Each drive wheel of a mower turns on a short axle in a housing that also carries its gearmotor. Datum: the motor's face, z outward, all in mm.
- Gearmotor: 28 pilot, four M4 on a 49 circle; its screws must be reached from outside. Their holes lead into the dry chassis, so bonded seals 4.5 × 7 × 1 lie under their heads.
- Two bearings 20 × 32 × 7, the first at z 14, each followed by a 5 spacer; then a bore circlip 32 × 1.2.
- Shaft seal 20 × 35 × 7 from z 41.
- The chassis has a 64.3 bore with its face at z 26, and four 4.8 screws on a 66 square. An O-ring 65 × 2 seals there.
- The wheel begins at z 51 near the axle, at z 40 beyond 26 from the axis, and at z 31 beyond 92.
- Worst load: 255 N at z 59, with 87 N sideways at 118 from the axis. Torque: 12 N m peak.
- Mud and hosing.
- 20,000 a year.

With the load outside both bearings, the outer one takes up to (255 × 41.5 + 87 × 118) / 12 = 1,740 N. On a 32 × 7 seat that is 7.8 MPa, which suits aluminium; plastic would creep and let the bearings tilt. At 20,000 a year the shape is die-cast in A380.

It is a cup with a neck in its middle. The cup enters the chassis up to a flange 84 mm square and 4 mm thick, and its 4 mm floor bears on the motor. It opens outward, so a driver reaches the motor's screws beside the neck. At 12 N m each of those carries 12 / 0.0245 / 4 = 122 N.

The neck tapers by 1° for the die and ends at z 48.5, clear of the wheel. Pilot, bearing seat, circlip groove and seal seat are bored in one chucking, so motor, bearings and seal share one axis. The thinnest wall, round the seal, is about 2.4 mm.

Cast solid, the neck would be 41 mm thick beside walls of 3 and 4 mm. It would shrink and turn porous just where the seats are bored. So it is cast round a stepped core, drawn outward with 1° of draft: 27 mm wide at z 14.5, 31 at z 41.5 and 34 at the end. That makes the neck's cast wall 3 to 7 mm thick, and leaves 0.5 to 1 mm a side for boring.

The model, in CadQuery:

```python
"""Axle housing. . The motor's face lies on z = 0."""

import math
import cadquery as cq

MOTOR_Y = 156
MOTOR_PILOT = 28
MOTOR_PCD = 49
SEAT_Y, SEAT_W, SEAT_PITCH, SEAT_BORE, HOUSING_FLANGE = 182, 84, 66, 64, 4
BEARING_Y, WHEEL_BEARING, SPACER_L, CLIP_GROOVE, WHEEL_SEAL, SEAL_Y = 170, (20, 32, 7), 5, 33.7, (20, 35, 7), 197  # 6804, DIN 472, DIN 3760


def lean(depth, degrees=1.0):
    return abs(depth) * math.tan(math.radians(degrees))


def peg(d, z0, z1, draft=0.0):
    """A boss or hole of diameter d at z0 that narrows toward z1; a negative draft widens it."""
    base, direction = cq.Vector(0, 0, z0), cq.Vector(0, 0, z1 - z0)
    if draft:
        return cq.Solid.makeCone(d / 2, d / 2 - lean(z1 - z0, draft), abs(z1 - z0), base, direction)
    return cq.Solid.makeCylinder(d / 2, abs(z1 - z0), base, direction)


def housing_bores():
    """Bearing seat with its shoulder, circlip groove and seal seat, as (diameter, from, to), from the motor's face."""
    first, seal = BEARING_Y - MOTOR_Y, SEAL_Y - MOTOR_Y
    clip = first + 2 * (WHEEL_BEARING[2] + SPACER_L)
    return [(MOTOR_PILOT, 0, first), (WHEEL_BEARING[1], first, seal), (CLIP_GROOVE, clip, clip + 1.3), (WHEEL_SEAL[1], seal, seal + 7.5)]


def housing_pocket():
    return peg(56.8, 4, SEAT_Y - MOTOR_Y + HOUSING_FLANGE + 1, -1.5)


def housing_casting():
    flange, end = SEAT_Y - MOTOR_Y, housing_bores()[-1][2]
    groove = (
        cq.Workplane("XZ")
        .polyline([(32.3, flange - 1), (35, flange - 1), (34.9, flange + 1.5), (32.4, flange + 1.5)])
        .close()
        .revolve(360, (0, 0, 0), (0, 1, 0))
    )
    motor_holes = cq.Workplane("XY").polarArray(MOTOR_PCD / 2, 0, 360, 4).eachpoint(peg(4.3, 4, -1, -2))
    seat_holes = cq.Workplane("XY").rarray(SEAT_PITCH, SEAT_PITCH, 2, 2).eachpoint(peg(5.3, flange - 1, flange + 5, -2))
    return (
        cq.Workplane("XY", origin=(0, 0, flange))
        .placeSketch(cq.Sketch().rect(SEAT_W, SEAT_W).vertices().fillet(9))
        .extrude(HOUSING_FLANGE, taper=2)
        .union(peg(SEAT_BORE - 0.2, flange + 0.1, 0, 1.2))
        .cut(housing_pocket())
        .union(peg(41.4, 3, end, 1))
        .cut(groove)  # O-ring groove
        .cut(motor_holes)
        .cut(seat_holes)
    )


seal, end = housing_bores()[-1][1:]
housing = housing_casting()
for d, z0, z1 in housing_bores():
    housing = housing.cut(peg(d, z0, z1))
housing = housing.cut(peg(WHEEL_SEAL[1] + 1, end, end - 0.5, 45)).cut(peg(WHEEL_BEARING[1] + 0.8, seal, seal - 0.4, 45))

result = housing
```
